Hold a charging socket under an opening in the crown of an underwater vehicle. The socket stands upright, 55 mm from the flat face of a frame and on the vehicle's centre plane. Its seat is 134 mm above the hull's axis, and its 12 mm stud, 20 mm long, takes a nut 6 mm thick. It comes moulded onto its lead, whose far plug won't pass through a hole of the stud's size. Two M6 screws come through the frame, 8 mm either side of centre and 128 mm above the axis, and reach 11.5 mm out of it. Foam at both sides leaves 44 mm of width. Allow for 200 N when the plug is pushed in. Sea water; 12 a year.

The lead decides the shape. A plain hole would mean threading the socket on before its plug is fitted, so the stud sits in a slot 12.5 mm wide that opens to one side. The socket goes in sideways with its lead complete, and the nut then clamps it. The nut can't pass the far plug either, so order the socket with the nut already on its lead.

The arm is flat bar, 40 × 12 mm and 72 mm long, milled from 6061-T6 and anodised. With 12 mm of arm and 6 mm of nut, the 20 mm stud has 2 mm left over. The screw line runs through the middle of the thickness, which puts the top face at the seat's 134 mm. The end face has two M6 threads, 16 mm deep.

A 200 N push at 55 mm gives 11 N m at the root, about 11 MPa. Beyond the slot 10.7 mm of metal closes the end.

The model, in CadQuery:

```python
"""Shore arm. y runs out from the frame's face; z = 0 is the screw line, 128 mm above the hull's axis."""

import cadquery as cq

JOINT_Y = 330
BAY_Y = 1345
PORT_Y = 1270
PITCH = {3: 0.5, 4: 0.7, 5: 0.8, 6: 1, 8: 1.25, 10: 1, 12: 1.25, 16: 1, 20: 1.5}
JOINT_RING_T = 33
RING_T = 20
PAYLOAD_RAIL_Y = (JOINT_Y + JOINT_RING_T, BAY_Y - RING_T)
SENSOR_ARM = (40, 135, 12)
SENSOR_ARM_Z = 128
SHORE_ARM_L = 72
STUD_SLOT = 12.5
SENSOR_ARM_SCREWS = [(x, SENSOR_ARM_Z) for x in (8, -8)]


def hole(plane, places, d, depth):
    return cq.Workplane(plane).pushPoints(places).circle(d / 2).extrude(-depth)


def tapped(plane, places, d, depth):
    """A thread at its major diameter, with the tap drill's run-out below it."""
    return hole(plane, places, d, depth).union(
        hole(plane, places, d - PITCH[d], depth + 2.5 * PITCH[d])
    )


length = SHORE_ARM_L
reaches = (PAYLOAD_RAIL_Y[1] - PORT_Y,)

width, _, height = SENSOR_ARM
slots = (
    cq.Workplane("XY")
    .pushPoints([(width / 2, y) for y in reaches])
    .slot2D(width + STUD_SLOT, STUD_SLOT)
    .extrude(height / 2, both=True)
)
arm = (
    cq.Workplane("XY")
    .box(width, length, height, centered=(True, False, True))
    .cut(slots)
    .cut(tapped("XZ", [(x, 0) for x, _ in SENSOR_ARM_SCREWS], 6, 16))
)

result = arm
```
